- Joins the arm of a small robot figure to its body, and lets a hand swing the arm about 150° each way.
- Datum: shoulder centre; x outward along the swing axis, y forward, z up.
- Body: two half shells that close round the part at y = 0. Bearings of 9.7 mm bore at x −10.2 to −8.5 and −6.6 to −4.25; then an 11.1 mm room for a 9.5 x 1 mm O-ring; outer face at x −3.
- Inside the body, a motor cover stands at x −13.5.
- Arm: two half shells, also split at y = 0, with a ball seat of 11.8 mm about the datum. A 4.4 mm boss runs along y at x 5.3, z −12.2. The arm must not turn on this part.
- Load: 30 N outward, 58 mm below the axis.
- Needed: 120,000 a year, for dry rooms.

A 30 N pull at 58 mm is 1.74 N·m. The 9.5 mm journal with its bore of about 4.8 mm sees 22 MPa from it, which acetal bears for a moment; acetal also runs dry against the body's plastic. The bore keeps the wall near 2.3 mm, so the journal moulds round.

A 12.5 mm flange behind the bearings stops the peg from pulling out. It is 2.4 mm thick and ends at x = −12.8, 0.7 mm short of the motor cover.

A flat tongue enters the arm, and its eye takes the boss. The boss pushes with 1.74/0.0133 = 130 N. Where the tongue is 2.2 x 7 mm, 4.3 mm from the boss, that gives 31 MPa. Nearer the ball the moment grows, so the root is 3.8 x 8.4 mm.

The injection mould parts through the axis, and one slide forms the bore. The gate is on the flange's rim, away from the bearing surface.

The part in FreeCAD (millimetres):

```python
"""Shoulder peg."""

import math
import FreeCAD as App
import Part
from FreeCAD import Vector

DRAFT = 0.6  # ribs, bosses and cores
WELL_BOSS_D = 7
BOSS_D = 4.4
LEAD_IN = 0.5  # bevel on the flange's rim
PLAY = 0.1  # from the ball's back to the body; twice this at the flange, and across the boss in the eye
SHOULDER = (37, 0, 96.5)
SOCKET_X = 34
SOCKET_SEAT_X = 26.8
BALL_D = 11.6
JOURNAL_D, PEG_FLANGE_D, PEG_FLANGE_T, PEG_BORE_D = 9.5, 12.5, 2.4, 4.6
TANG_T, TANG_W = 2.2, 7
TANG_ROOT_T, TANG_ROOT_W, TANG_ROOT_L = 3.8, 8.4, 9  # where it leaves the ball, it is thicker, and wider toward the outside
PEG_END = SOCKET_SEAT_X - 2 * PLAY - PEG_FLANGE_T - SHOULDER[0]
UPPER_SCREW = (5.3, -12.2)


def slope(degrees):
    return math.tan(math.radians(degrees))


def taper(d, start, end, draft=DRAFT):
    """A round boss or core pin, d across at start, that widens toward end by its draft."""
    way = Vector(*end) - Vector(*start)
    if not draft:
        return Part.makeCylinder(d / 2, way.Length, Vector(*start), way)
    return Part.makeCone(d / 2, d / 2 + way.Length * slope(draft), way.Length, Vector(*start), way)


def turned(profile):
    """A body of revolution from (radius, height) points, about the x axis."""
    points = [Vector(h, r, 0) for r, h in profile]
    face = Part.Face(Part.makePolygon(points + points[:1]))
    return face.revolve(Vector(0, 0, 0), Vector(1, 0, 0), 360)


def tang():
    """The flat tongue from the ball to the eye round the upper arm's screw."""
    angle = math.degrees(math.atan2(UPPER_SCREW[1], UPPER_SCREW[0]))
    tongue = Part.makeBox(math.hypot(*UPPER_SCREW), TANG_T, TANG_W, Vector(0, -TANG_T / 2, -TANG_W / 2))
    root = Part.makeBox(TANG_ROOT_L, TANG_ROOT_T, TANG_ROOT_W, Vector(0, -TANG_ROOT_T / 2, -TANG_W / 2))
    eye = Part.makeCylinder(
        WELL_BOSS_D / 2 + 0.2, TANG_T, Vector(UPPER_SCREW[0], -TANG_T / 2, UPPER_SCREW[1]), Vector(0, 1, 0)
    )
    tongue.rotate(Vector(0, 0, 0), Vector(0, -1, 0), angle)
    root.rotate(Vector(0, 0, 0), Vector(0, -1, 0), angle)
    return tongue.fuse(eye).removeSplitter().fuse(root).removeSplitter()


def shoulder_ball():
    r, back = BALL_D / 2, SOCKET_X + PLAY - SHOULDER[0]
    middle = r * math.sqrt(0.5)
    arc = Part.Arc(Vector(0, r, 0), Vector(middle, middle, 0), Vector(r, 0, 0)).toShape()
    lines = Part.makePolygon([Vector(r, 0, 0), Vector(back, 0, 0), Vector(back, r, 0), Vector(0, r, 0)])
    face = Part.Face(Part.Wire([arc] + lines.Edges))
    return face.revolve(Vector(0, 0, 0), Vector(1, 0, 0), 360)


def shoulder_peg_core():
    return taper(PEG_BORE_D, (2.5, 0, 0), (PEG_END - 4, 0, 0))


def make_shoulder_peg():
    peg = shoulder_ball().fuse(tang()).removeSplitter()
    r, rim, face = JOURNAL_D / 2, PEG_FLANGE_D / 2, PEG_END + PEG_FLANGE_T
    peg = peg.fuse(turned([(0, PEG_END), (rim, PEG_END + 0.1), (rim, face - LEAD_IN), (rim - LEAD_IN, face - 0.05), (r, face), (r, 0), (0, 0)]))
    peg = peg.removeSplitter()
    peg = peg.cut(shoulder_peg_core())
    peg = peg.cut(taper(BOSS_D + 2 * PLAY, (UPPER_SCREW[0], -3, UPPER_SCREW[1]), (UPPER_SCREW[0], 3, UPPER_SCREW[1]), 0))
    return peg.removeSplitter()


result = make_shoulder_peg()
Part.show(result)
```
